One end of an air cylinder is closed by this cap. Take the bore's centre on the joint face as datum, with x to the right and y up, seen from outside. The cylinder has a 75 mm bore in a housing 100 mm high, which reaches 42.5 mm to the left and 52 mm to the right, where a mounting pad stands out below the middle. Only its middle is that high: beyond x ±24 mm at the top and ±32 mm at the bottom it stops at y ±41 mm. Four M5 tapped holes lie at x ±31, y ±34 mm. A 4 mm air duct in the housing's wall opens at x 33.5, y -25 mm; it must feed the cylinder's end through the cap, and both must be sealed from outside. Air reaches 8 bar, in a room that is hosed down. The piston stops just inside the housing. 3,000 caps are made each year.

Air at 8 bar inside a seal of 39.3 mm radius pushes the cap off with 3.9 kN, about 970 N on each M5 screw. A die casting in A380 gives the hollow shape, the duct's notch and cores for the screw holes in one shot; only the joint face is milled and the holes drilled through.

The 10 mm flange follows the housing's outline. A hollow boss, 79 mm across, reaches 28 mm from the joint and closes the bore with a 3.5 mm end wall. As a clamped plate of 32.5 mm radius it sees 0.75 × 0.8 × 32.5² / 3.5² = 52 MPa, against a yield of 160.

One groove, 1.5 mm deep for 2 mm cord, runs round the bore and loops out round the duct, so a single O-ring seals both. Inside it, a notch leads the duct's air to the bore. Pockets cored from the joint side keep the flange from becoming a thick lump, and its sides have draft. The groove's sides are cast too, and if straight they would drag on the die; they have 5° each, as the notch has, which narrows the groove from 2.7 mm at the joint to 2.4 mm at its floor. The cord fills 82% of that, so it still has room when squeezed.

The part in CadQuery (millimetres):

```python
"""Rear cap, with the joint face at z = 0 and the outside up.

It is drawn as the front cap, its mirror image at the cylinder's other end, and mirrored in the last line; until then x is positive to the left.
"""

from math import atan2, degrees, hypot

import cadquery as cq

SIDES = (-1, 1)
CORNERS = [(a, b) for a in SIDES for b in SIDES]
DIE_STOCK = 0.6
BARREL_SIDE = 42.5
BARREL_H = 50
PAD_X = -52
BARREL_OUTLINE = [(32, -BARREL_H), (32, -41), (BARREL_SIDE, -41), (BARREL_SIDE, 41), (24, 41), (24, BARREL_H), (-24, BARREL_H), (-24, 41),
                  (-BARREL_SIDE, 41), (-BARREL_SIDE, 5), (PAD_X, 3), (PAD_X, -41), (-32, -41), (-32, -BARREL_H)]
BARREL_ROUND, DUCT, DUCT_D = 2, (-33.5, -25), 4
CAP_T, CAP_H, CAP_D, CAP_WALL, CAP_SCREWS = 10, 28, 79, 3.5, [(31 * a, 34 * b) for a, b in CORNERS]
CAP_ROOM_R, CAP_SEAL_R, CAP_POCKETS = 36.5, 39.3, [(37.5 * a, 24.5 * b) for a, b in CORNERS[1:]]
SEAL_GROOVE_W = 2.7  # at the joint face
SEAL_GROOVE_DRAFT = 5
SEAL_GROOVE_H = 1.5


def rounded(points, radius):
    """A polygon with rounded corners."""
    return cq.Sketch().polygon([*points, points[0]]).vertices().fillet(radius)


def spun(points, top_round):
    """A turned solid with a rounded top edge."""
    return (
        cq.Workplane("XZ")
        .polyline(points)
        .close()
        .revolve(360, (0, 0, 0), (0, 1, 0))
        .faces(">Z")
        .edges()
        .fillet(top_round)
    )


def seal_groove():
    half = SEAL_GROOVE_W / 2 + 0.05  # the draft widens each side by this through the stock
    duct_r = DUCT_D / 2 + 1.8
    plan = (
        cq.Sketch()
        .circle(CAP_SEAL_R + half)
        .push([DUCT])
        .circle(duct_r + half)
        .reset()
        .clean()
        .vertices(cq.selectors.BoxSelector((-60, -60, -1), (0, 0, 1)))
        .fillet(4 - half)
        .reset()
    )
    base = cq.Workplane("XY", origin=(0, 0, -DIE_STOCK))
    depth = SEAL_GROOVE_H + DIE_STOCK
    groove = base.placeSketch(plan).extrude(depth, taper=SEAL_GROOVE_DRAFT)
    for centre, r in (((0, 0), CAP_SEAL_R), (DUCT, duct_r)):  # the lands inside the groove widen towards its floor
        groove = groove.cut(base.center(*centre).circle(r - half).extrude(depth, taper=-SEAL_GROOVE_DRAFT))
    return groove


def cap_casting(stock=DIE_STOCK):
    base = cq.Workplane("XY", origin=(0, 0, -stock))
    flange = (
        base.placeSketch(rounded(BARREL_OUTLINE, BARREL_ROUND))
        .extrude(CAP_T + stock, taper=2)
        .faces(">Z")
        .edges()
        .fillet(1)
    )
    dome = spun([(0, CAP_T - 1), (CAP_D / 2, CAP_T - 1), (CAP_D / 2 - 4, CAP_H), (0, CAP_H)], 4)
    room = spun([(0, -stock), (CAP_ROOM_R, -stock), (CAP_ROOM_R - 0.6, CAP_T), (CAP_D / 2 - 3.5 - CAP_WALL, CAP_H - CAP_WALL), (0, CAP_H - CAP_WALL)], 2)
    part = flange.union(dome).cut(room).cut(seal_groove())

    # air notch from the duct
    notch_w = DUCT_D - 0.8
    notch = (
        base.center(DUCT[0] * 0.9, DUCT[1] * 0.9)
        .slot2D(0.18 * hypot(*DUCT) + notch_w, notch_w, degrees(atan2(DUCT[1], DUCT[0])))
        .extrude(5, taper=5)
    )
    part = part.cut(notch)

    # cored pockets; the screw holes' cores are left out, as the drill takes them away
    core_h = CAP_T - 2.5
    for y, length in ((44.5, 40), (-44.5, 58)):
        part = part.cut(base.center(0, y).slot2D(length, 5).extrude(core_h, taper=4))
    pad_pocket = rounded([(PAD_X + 2.5, 0), (PAD_X + 2.5, -38.5), (-36.5, -38.5), (-36.5, -32), (-41, -28), (-41, -16), (-43.5, 0)], 1.5)
    part = part.cut(base.placeSketch(pad_pocket).extrude(core_h, taper=4))
    part = part.cut(base.pushPoints(CAP_POCKETS).circle(2.5).extrude(core_h, taper=4))

    # screw head seats
    seats = cq.Workplane("XY", origin=(0, 0, CAP_T - 1.5)).pushPoints(CAP_SCREWS).circle(5).extrude(2, taper=-6)
    return part.cut(seats)


def make_front_cap():
    machined_off = cq.Workplane("XY").rect(150, 150).extrude(-5)
    screw_holes = cq.Workplane("XY").pushPoints(CAP_SCREWS).circle(5.5 / 2).extrude(CAP_T)
    return cap_casting().cut(machined_off).cut(screw_holes)


result = make_front_cap().mirror("YZ")
```
